- Gives screws a hold in the end of a thin arm tube on a robot.
- Tube: aluminium, 56 mm outside, 50 inside. Datum: the tube's end.
- The tube sits in a socket. Four M4 screws come in through socket and tube, at 10 and 28 mm from the end, on two opposite sides.
- A gear motor of 40 mm diameter passes through.
- A cable slot in the tube begins 52 mm from the end; keep it free.
- Worst twist between tube and socket: 196 N m, when the gripper catches and the turret pushes at its peak.
- Outdoors, −10 to 40 °C.
- Two in each arm, so 120 a year.

A 3 mm tube wall holds only about four turns of an M4 thread. This ring, bonded inside, adds a thread almost as long as the screw's diameter.

The motor needs 40 mm, so the bore is 42. The outside is 49.9 mm, which leaves 0.05 mm all round for adhesive, and the wall comes to 3.95 mm. At 36 mm long the ring covers both rows of screws and ends 16 mm before the cable slot.

If the bond alone took the twist, its shear would be 196,000 / (π × 50 × 36 × 25) = 1.4 MPa, which is low for a structural adhesive.

Aluminium 6061-T6 expands with the tube and spares the bond. The ring is turned from tube stock and parted off, and its four M4 holes are tapped in a jig to match the tube. Chamfers help it in.

The model, in CadQuery:

```python
"""Arm liner."""

import cadquery as cq

EDGE = 0.5  # lead-in chamfer
ARM = dict(tube_d=56, liner_id=42)
TUBE_WALL = 3
TUBE_BOLTS = (10, 28)
LINER_L = 36
LINER_GLUE = 0.1


def liner_bolts(tube_d):
    """Holes across the tube; a tapped one is drawn at its thread's size."""
    return (
        cq.Workplane("YZ")
        .pushPoints([(0, z) for z in TUBE_BOLTS])
        .circle(4 / 2)
        .extrude(tube_d / 2, both=True)
    )


def tube_liner(tube_d, liner_id):
    """Bonded into a tube's end, it gives the screws a thread of their own diameter's length."""
    d = tube_d - 2 * TUBE_WALL - LINER_GLUE
    return (
        cq.Workplane("XY")
        .circle(d / 2)
        .circle(liner_id / 2)
        .extrude(LINER_L)
        .faces(">Z").edges().chamfer(EDGE)
        .faces("<Z").edges(cq.selectors.RadiusNthSelector(0)).chamfer(EDGE)
        .cut(liner_bolts(tube_d))
    )


result = tube_liner(**ARM)
```
